- Links the two jaws of a parallel gripper, so that they move equally and in opposite directions.
- Datum: its own axis, upright, and the ceiling of its room in the gripper's body.
- Two round racks of 5.97 mm diameter pass at 9 mm either side, centred 3 mm below the ceiling. Teeth: module 0.6, 20°, pitch line 6.6 mm from the datum axis.
- It turns on a fixed 4 mm steel pin.
- Room: 16 mm diameter and 6.7 mm high, closed by a cover. A curved spring washer, 4.3 x 9 mm and pressed to 0.7 mm, takes up the play on the cover's side.
- Each jaw travels 10 mm. If only one jaw meets resistance, a whole piston's force of 30 N passes through the teeth.
- Greased, indoors. One a gripper, 300 a year.

A pitch radius of 6.6 mm at module 0.6 gives 22 teeth. The tips reach 14.4 mm diameter, 0.8 mm clear of the room all round. A full jaw stroke turns it by 10/6.6 rad, or 87°.

It is 6 mm wide: the room's 6.7 mm less the pressed washer. That also covers the full diameter of the racks, so small errors in height do not matter.

The racks are round, so only about 3.5 mm of tooth width bears at the pitch line. With 30 N, the bending stress is 30/(3.5 x 0.6 x 0.33) = 43 MPa. Plain C45 takes that without hardening, which saves a heat treatment and the distortion that comes with it.

The blank is turned, reamed to 4.03 mm for a close running fit on the pin, and hobbed. The gear has no hub, so the hob can run out at both faces.

CAD program (CadQuery, mm):

```python
"""Idler pinion. z = 0 is its lower face, on the spring washer; the face at z = 6, with the bore's lead-in, lies at the room's ceiling."""

import math
import cadquery as cq

LEAD = 0.3
JAW_GEAR = dict(module=0.6, teeth=22, backlash=0.08)
IDLER_W = 6
IDLER_BORE_D = 4.03


def gear_section(module, teeth, backlash):
    """Involute teeth of 20 degrees; the first lies on +x."""
    pitch = module * teeth / 2
    base, tip, root = pitch * math.cos(math.radians(20)), pitch + module, pitch - 1.25 * module
    involute = lambda r: math.tan(a := math.acos(min(base / r, 1))) - a
    half = lambda r: (math.pi * module / 2 - backlash) / (2 * pitch) + involute(pitch) - involute(r)
    point = lambda r, a: (r * math.cos(a), r * math.sin(a))
    radii = [base + (tip - base) * (k / 5) ** 1.5 for k in range(6)]
    step = 2 * math.pi / teeth
    sketch = cq.Workplane("XY").moveTo(*point(root, -half(base)))
    for a in (k * step for k in range(teeth)):
        sketch = (
            sketch.lineTo(*point(base, a - half(base)))
            .spline([point(r, a - half(r)) for r in radii[1:]], includeCurrent=True)
            .threePointArc(point(tip, a), point(tip, a + half(tip)))
            .spline([point(r, a + half(r)) for r in radii[-2::-1]], includeCurrent=True)
            .lineTo(*point(root, a + half(base)))
            .threePointArc(point(root, a + step / 2), point(root, a + step - half(base)))
        )
    return sketch.close()


result = (
    gear_section(**JAW_GEAR)
    .extrude(IDLER_W)
    .faces(">Z")
    .workplane(origin=(0, 0, IDLER_W))
    .hole(IDLER_BORE_D)
    .faces(">Z")
    .edges("%CIRCLE")
    .edges(cq.selectors.RadiusNthSelector(0))
    .chamfer(LEAD)
)
```
